Each blade of a helicopter's tail rotor is held by a grip that turns on the hub's arm, to change the blade's pitch. Distances run along the blade from the rotor's axis, at 5,143 rpm.

- The blade pulls outward with 3.7 kN; with the grip's own mass, the bearings see 4.6 kN.
- The hub's arm is 8 mm thick from 14 to 42, with an M5 thread in its end.
- On it sit two ball bearings, 8 x 16 x 5, and a needle thrust bearing, 8 x 16 x 5.5, which takes the pull.
- The blade's root is flat, 16.1 mm thick, and starts at 55.5. A 6 mm bolt parallel to the rotor's axis holds it at 67.
- A pitch link pushes parallel to the rotor's axis on a ball at 25, 21.5 mm ahead of the blade's axis. The ball is 11 mm wide and takes an M3 screw.
- Pitch runs from -10 to +20°.
- Rain and dust; 120 a year.

The pull decides the shape: it must go from a bolt to a bearing in a short, straight line. So the grip is a block of 7075, 62 mm long, 22 wide and up to 25 high, with a fork for the blade and a stepped bore for the bearings.

The fork is 16.2 mm wide, with cheeks 4.4 mm thick. Beside the bolt they have 109 mm² left: 34 MPa. The bolt presses on them with 3,700 / (2 x 6 x 4.4) = 70 MPa.

The bore is 12 mm in the middle and 16 mm outside. The step, at 31, pushes on the thrust bearing, which hands the pull to the screw in the arm's end. One ball bearing sits at the root and one at 37, so their middles are 23 mm apart to hold the blade straight.

A 7 mm boss brings the M3 thread out to the ball's face, 16 mm from the axis. Milling and boring from four sides reaches every face, and paint keeps off the rain.

CAD program (build123d, mm):

```python
"""Tail grip."""

from functools import cache
from build123d import *

def rounded(points, radius):
    """A polygon with its corners rounded; a third number is that corner's own radius."""
    with BuildSketch() as sketch:
        Polygon(*[p[:2] for p in points], align=None)
        for p in points:
            if size := p[2] if len(p) > 2 else radius:
                fillet(sketch.vertices().sort_by_distance((*p[:2], 0))[0], size)
    face = sketch.sketch.face()
    return face if face.normal_at().Z > 0 else -face


def both_sides(half):
    """An outline from the half of it that has v >= 0."""
    return [*half, *[(u, -v, *r) for u, v, *r in half[::-1] if v]]


def disc(d, u=0, v=0):
    return Face(Wire.make_circle(d / 2, Plane((u, v, 0))))


def plate(u0, v0, u1, v1, radius=0):
    return rounded([(u0, v0), (u1, v0), (u1, v1), (u0, v1)], radius)


X, Y, Z = Vector(1, 0, 0), Vector(0, 1, 0), Vector(0, 0, 1)
ACROSS = {"x": (X, lambda at: Plane.YZ.offset(at)), "y": (Y, lambda at: Plane.XZ.offset(-at)), "z": (Z, lambda at: Plane.XY.offset(at))}


def pad(axis, start, end, *outlines, mode=Mode.ADD):
    """Extrudes the outlines into the piece that is being built."""
    way, plane = ACROSS[axis]
    extrude([plane(min(start, end)) * outline for outline in outlines], amount=abs(end - start), dir=way, mode=mode)


def pocket(axis, start, end, *outlines):
    pad(axis, start, end, *outlines, mode=Mode.SUBTRACT)


def keep(axis, outline):
    pad(axis, -3000, 3000, outline, mode=Mode.INTERSECT)


def holes(axis, start, end, d, *points):
    pocket(axis, start, end, *[disc(d, *p) for p in points or [(0, 0)]])


def bosses(axis, start, end, d, *points):
    pad(axis, start, end, *[disc(d, *p) for p in points or [(0, 0)]])


def seat(axis, mouth, floor, d, point=(0, 0), lead=0.5):
    """A bore for a fit, with a lead-in at its mouth."""
    way, plane = ACROSS[axis]
    holes(axis, mouth, floor, d, point)
    add(Solid.make_cone(d / 2 + lead, d / 2, lead, Plane(plane(mouth).from_local_coords(point), z_dir=way * (floor - mouth))), mode=Mode.SUBTRACT)


SNUG = 0.01
GLUED = 0.03
BALL_WIDTH = 11


def chamfered(wide, high, corner):
    """A rectangle of these half sizes with its corners cut off."""
    return rounded(both_sides([(-wide, high - corner), (corner - wide, high), (wide - corner, high), (wide, high - corner)]), 0)


TAIL_GRIP, TAIL_GRIP_HALF, TAIL_FORK, TAIL_THRUST, TAIL_BOLT, TAIL_BALL = (14, 76), 11, (52, 16.2, 25), 31, 67, (25, 21.5)  # the fork: x, gap, height
TAIL_BUSH = (6, 9, 16)


@cache
def make_tail_grip():
    """x runs along the blade, z along the shaft, and +y is the leading side."""
    (root, tip), half, (fork, gap, high) = TAIL_GRIP, TAIL_GRIP_HALF, TAIL_FORK
    with BuildPart() as grip:
        pad("x", root, tip, chamfered(half, high / 2, 4))
        keep("y", rounded(both_sides([(root, half), (fork - 12, half, 6), (fork - 6, high / 2), (tip, high / 2)]), 0))
        bosses("y", half, TAIL_BALL[1] - BALL_WIDTH / 2, 7, (TAIL_BALL[0], 0))
        pocket("y", -20, 20, plate(fork, -gap / 2, 100, gap / 2, 3.2))
        seat("x", root, root + 5, 16 - SNUG, lead=0.3)
        holes("x", root, TAIL_THRUST, 12)
        holes("x", TAIL_THRUST, fork + 4, 16 + GLUED)
        holes("z", -high, high, TAIL_BUSH[0], (TAIL_BOLT, 0))
        holes("y", 5, 20, 3, (TAIL_BALL[0], 0))
    return grip.part


result = make_tail_grip()
```
